Please design the hand lever that locks the spindle of an indexing head. It turns a clamp shaft, and locking takes 9.6 N m with no more than 150 N of hand force.

The shaft ends in a square, 10.95 mm across flats and 15.5 mm long, above a shoulder. An M6 screw in the shaft's end presses a 20 mm bush towards that shoulder and has to hold the lever without play. At the other end goes a bought 25 mm ball knob, with an M6 thread 9 mm deep and its centre 10 mm from its base.

From released to locked the lever swings about 80°. With the head on its back, the shaft's axis is level, 42 mm above the machine table, and the locked lever points 20° upwards.

It is handled many times a day with oily hands, among coolant and chips. 600 a year.

At 150 N, 9.6 N m needs an arm of at least 64 mm. The stem ends 62 mm from the shaft's axis, which puts the knob's centre at 72 mm and the force at 9.6 / 0.072 = 133 N. Locked, the knob's underside is 42 + 72 × sin 20° − 12.5 = 54 mm above the table, enough for a hand.

Hub, stem and stud are one piece, turned from free-cutting bar, so no joint between them can work loose. Chrome protects it from coolant and wipes clean.

The hub is a 26 mm ball with two flats 16 mm apart. It stands 0.5 mm above the end of the square, so the bush clamps it on the shoulder. The 11 mm square hole is broached through.

The stem is 10 mm thick: where it leaves the hub, 150 N × 60 mm gives 92 MPa. The thread relief behind the M6 stud is only 4.6 mm across. It would see 150 × 10 / 9.56 = 157 MPa if the knob's base gave no support, which the steel still carries.

The model, in CadQuery:

```python
"""Clamp lever."""

import cadquery as cq

EDGE = 0.5
SQUARE = 11
HUB_R, HUB_T, HANDLE_L, STEM_R, STEM_THREAD = 13, 16, 62, 5, 8.5

STEM = [
    (STEM_R, 0),
    (STEM_R, HANDLE_L - EDGE),
    (STEM_R - EDGE, HANDLE_L),
]
STEM_RELIEF = [(2.3, HANDLE_L), (2.3, HANDLE_L + 2)]
THREAD = [
    (3, HANDLE_L + 2),
    (3, HANDLE_L + STEM_THREAD - EDGE),
    (3 - EDGE, HANDLE_L + STEM_THREAD),
]

stem = (
    cq.Workplane("XZ")
    .polyline([(0, 0), *STEM, *STEM_RELIEF, *THREAD, (0, HANDLE_L + STEM_THREAD)])
    .close()
    .revolve(360, (0, 0, 0), (0, 1, 0))
)

lever = (
    cq.Workplane("XY")
    .sphere(HUB_R)
    .union(stem)
    .intersect(cq.Workplane("XY").box(3 * HUB_R, HUB_T, 3 * HANDLE_L))
    .cut(cq.Workplane("XY").box(SQUARE, HUB_T, SQUARE))
)

result = lever
```
